A toy quadcopter's folded arm is held shut by this part until a button is pressed; each craft has four, so 400,000 are made a year. It rocks between two lugs 3.6 mm apart, whose seats take a pivot of 1 mm at 7.8 mm from the craft's axis and 5.9 mm above the ground. The button's flat flange rises from 4.2 to 5.5 mm height and can lift it 3.9 mm from the axis. The arm's hook has a lip 9.6 to 10.75 mm from the axis, with its lower edge at 6.2 mm, and pulls outward with 0.2 N. The lip's inner side slopes, from 7.1 mm height at 9.6 mm from the axis down to that edge at 10.45 mm. A return spring, 2 mm outside and of 0.2 mm wire, presses down 3.3 mm from the axis. An arm must also click shut with the button at rest. Use is dry and indoors.

Every surface here slides: pivot, heel and barb. Acetal runs dry on other plastics with little friction, and moulding forms the whole rocker with its pivot in one piece. The mould opens along the pivot and parts in the middle plane.

The heel is a round of 0.7 mm radius, 3.9 mm from the axis, so no edge digs into the rising flange. A lift of 1.3 mm turns the rocker by about 19°. The barb's top is at 6.75 mm, so it holds the lip 0.55 mm deep, and the full turn drops it 0.5 mm clear.

The barb's outer side slopes at 45°, from 6.3 mm height up to its top. A closing arm's lip swings in with its lower edge at about 6.1 mm, and its own slope meets the barb's almost flat and presses it down. As the barb tips, its top edge slides down the lip's slope until the lip is past, with no need for the button. The body is 3.2 mm wide, 0.2 mm clear of each lug. A spigot of 1.64 mm on the tail grips the spring's 1.6 mm bore, so the two can be fitted as one.

CAD program (build123d, mm):

```python
"""Catch. A rocker: the button lifts its heel, and its barb drops from the arm's hook. The origin is the pivot."""

from build123d import *

LOW = (Align.CENTER, Align.CENTER, Align.MIN)
WALL = 0.9
FLAT_Z = 2.4
FLOOR_Z = FLAT_Z + WALL
HINGE_X = 15.5
HINGE_Z = 53.5
HOOK_LIP = 62.8
FLANGE_H = 0.9
PIVOT_X = 7.8
PIVOT_Z = 5.9
PIVOT_D = 1
PIVOT_HALF = 2.9
CATCH_HALF = 1.6
HEEL_X, HEEL_R, TAIL_X, TAIL_Z = 3.9, 0.7, 2.35, 6.1
BARB_X, BARB_Z = 10.95, 6.75  # the barb catches 0.55 deep, and the full stroke drops it 0.5 clear
CATCH_SPRING_X = 3.3
CATCH_SPRING_D = 2
CATCH_WIRE = 0.2
SPIGOT_GRIP = 0.04
SPIGOT_H = 1

heel_z, neck_z = FLOOR_Z + FLANGE_H + HEEL_R, HINGE_X + HINGE_Z - HOOK_LIP - 0.15
with BuildPart() as catch:
    with BuildSketch(Plane.XZ):
        with Locations((-PIVOT_X, -PIVOT_Z)):
            Polygon((TAIL_X, TAIL_Z - 1.1), (BARB_X - 0.7, TAIL_Z - 1.1), (BARB_X + 0.05, BARB_Z - 1.35), (BARB_X + 0.7, BARB_Z - 0.45), (BARB_X + 0.25, BARB_Z), (BARB_X, BARB_Z), (BARB_X, neck_z), (PIVOT_X, neck_z), (PIVOT_X, TAIL_Z), (TAIL_X, TAIL_Z), align=None)
            with Locations((HEEL_X, heel_z)):
                Circle(HEEL_R)
        Circle(PIVOT_D / 2 + 0.2)
    extrude(amount=CATCH_HALF, both=True)
    Cylinder(PIVOT_D / 2, 2 * PIVOT_HALF, rotation=(90, 0, 0))
    with Locations((CATCH_SPRING_X - PIVOT_X, 0, TAIL_Z - PIVOT_Z)):
        Cylinder((CATCH_SPRING_D - 2 * CATCH_WIRE + SPIGOT_GRIP) / 2, SPIGOT_H, align=LOW)
    chamfer(catch.edges().group_by(Axis.Z)[-1], 0.4)

result = catch.part
```
